Motor cables run past the hull posts of a tracked vehicle in split plastic clamps. Design what fixes a clamp to its post.

The post is a 40 mm square tube with a 2 mm wall, and it ends under a rail at 367 above ground. The clamp is 20 wide and reaches from 275 to 372. Two M5 x 45 screws pass through its 38 mm thickness, at heights 284 and 337. The cables' centre line must lie 27 mm from the post's face, and the clamp's back is 19 mm from that line.

Load is only cable weight and vibration, since glands take the pull. It is wet and muddy, and clamps come off for cable repairs with access from the front only. 400 a year.

With access from one side only, the thread has to be in the fixed part. The post's 2 mm wall would hold two and a half turns of M5, too few for screws that are undone in service. So I weld on a tapped pad of S235, laser-cut and 8 mm thick.

That thickness fills the space between post and clamp, 27 less 19. It also suits the screw: 45 less 38 leaves 7 mm in the thread, nearly nine turns, without the tip reaching the post.

The pad is 20 wide like the clamp and 92 high, from the clamp's lower end up to the rail. Its two M5 holes sit at 284 and 337. It is painted with the frame, with the threads masked.

The part in build123d (millimetres):

```python
"""Clamp pad. Its y is the height above ground."""

from build123d import *

DECK_TOP = 510
DECK_T = 3
EDGE = 50
DECK_UNDER = DECK_TOP - DECK_T - EDGE
RAIL_H = 90
RAIL_UNDER = DECK_UNDER - RAIL_H
CLAMP_L, CLAMP_PAD_T, CLAMP_Z, CLAMP_SCREWS = 20, 8, (275, 372), (337, 284)  # cable clamps on the posts: heights of their ends and screws

with BuildPart() as pad:
    with Locations((0, CLAMP_Z[0])):
        Box(CLAMP_L, RAIL_UNDER - CLAMP_Z[0], CLAMP_PAD_T, align=(Align.CENTER, Align.MIN, Align.MIN))
    with Locations(*[(0, z) for z in CLAMP_SCREWS]):
        Hole(2.5)  # M5

result = pad.part
```
